Background: a rotor guard has three ribs that carry a rim. This part joins the ribs to the motor mount.

Requirements, from the motor's axis, with z = 0 at the mount's foot:
- The mount's wall has a radius of 33. At the foot stands a lip of inner radius 35.3, 3 high. Beads 3 across stand on the wall at ±71.5°.
- M3 threads in the mount at ±45°, z = 49.
- Ribs at -60°, 0° and 60°. Each root is a dovetail, 6 wide at radius 34.5 and 4 wide from radius 36 outward, from z = 5 to 58. Allow 0.15 at each side for epoxy.
- A hand pushes a rib inward with 15 N at z = 97.
- The guard must come off the mount for repair.
- 180 a year, outdoors.

The push turns a rib about its root: 15 N x 65 mm from the root's mid-height is about 1 N m. A root held over its full 53 mm takes that as a modest couple, so I give each rib a tall rail instead of a local lug.

The shell is a band 2 mm thick and 58 high that wraps 68° each way and fits between the beads. Its foot drops behind the lip, and two screws hold the top on flat bosses 8 mm across.

Rails 9 mm wide stand out to radius 37.4. They begin 3.5 mm up, clear of the lip. The grooves start at 5, so each has a closed floor on which the rib comes to rest while the epoxy sets. Behind the groove 1.5 mm of wall remains.

Sintered PA12 is tough, and forms the undercut grooves directly.

The model, in build123d:

```python
"""Guard shell."""

import functools
from build123d import *

BELLY = 293
M3_CLEAR = 3.4
MOUNT_R = 33
MOUNT_SINK = 2
LIP_H = 3
SHELL_T, SHELL_WRAP, GUARD_SCREW_ANGLE, GUARD_SCREW_Z = 2, 68, 45, 344
RIM_WRAP = 60
RIB_ANGLES = (-RIM_WRAP, 0, RIM_WRAP)
DOVETAIL, DOVETAIL_NECK, DOVETAIL_R, DOVETAIL_Z, RAIL_W, RAIL_R = (6, 1.5), 4, 34.5, (300, 353), 9, 37.4
BOND = 0.15
UP = (Align.CENTER, Align.CENTER, Align.MIN)


def polar(radius, angle):
    return Vector(radius, 0).rotate(Axis.Z, angle)


def sector(inner, outer, wrap):
    """A band between two radii that reaches wrap degrees to each side of +x."""
    with BuildSketch() as band:
        Circle(outer)
        Circle(inner, mode=Mode.SUBTRACT)
        Polygon((0, 0), *[polar(2 * outer, angle) for angle in (-wrap, -wrap / 2, 0, wrap / 2, wrap)], align=None, mode=Mode.INTERSECT)
    return band.sketch


def guard_screw(side, radius):
    """A guard screw's place at that radius from the motor's axis, z pointing outward."""
    return Rot(0, 0, side * GUARD_SCREW_ANGLE) * Pos(radius, 0, GUARD_SCREW_Z) * Rot(0, 90, 0)


def dovetail(play=0):
    """A rib's root in plan."""
    (wide, deep), neck = DOVETAIL, DOVETAIL_NECK / 2 + play
    half = [(DOVETAIL_R, wide / 2 + play), (DOVETAIL_R + deep, neck), (RAIL_R + deep, neck)]
    with BuildSketch() as root:
        Polygon(*[(x, -y) for x, y in half], *half[::-1], align=None)
    return root.sketch


@functools.cache
def make_guard_shell():
    """Wraps the motor mount; the ribs slide down into its three rails. The mount's foot, the brief's z = 0, lies here at z = 295."""
    band, groove, foot = sector(MOUNT_R, MOUNT_R + SHELL_T, SHELL_WRAP), dovetail(BOND), BELLY + MOUNT_SINK
    with BuildPart() as shell:
        with BuildSketch(Plane.XY.offset(foot)):
            add(band)
        extrude(amount=DOVETAIL_Z[1] - foot)
        with BuildSketch(Plane.XY.offset(DOVETAIL_Z[1])):
            with PolarLocations(RAIL_R, len(RIB_ANGLES), RIB_ANGLES[0], 3 * RIM_WRAP):
                Rectangle(RAIL_R - MOUNT_R - SHELL_T / 2, RAIL_W, align=(Align.MAX, Align.CENTER))
        extrude(amount=foot + LIP_H + 0.5 - DOVETAIL_Z[1])
        with BuildSketch(Plane.XY.offset(DOVETAIL_Z[0])):
            for angle in RIB_ANGLES:
                add(groove, rotation=angle)
        extrude(amount=DOVETAIL_Z[1] - DOVETAIL_Z[0], mode=Mode.SUBTRACT)
        with Locations(*[guard_screw(side, MOUNT_R + 1) for side in (-1, 1)]):
            Cylinder(4, SHELL_T - 0.5, align=UP)
            Cylinder(M3_CLEAR / 2, 4 * SHELL_T, mode=Mode.SUBTRACT)
    return shell.part


result = make_guard_shell()
```
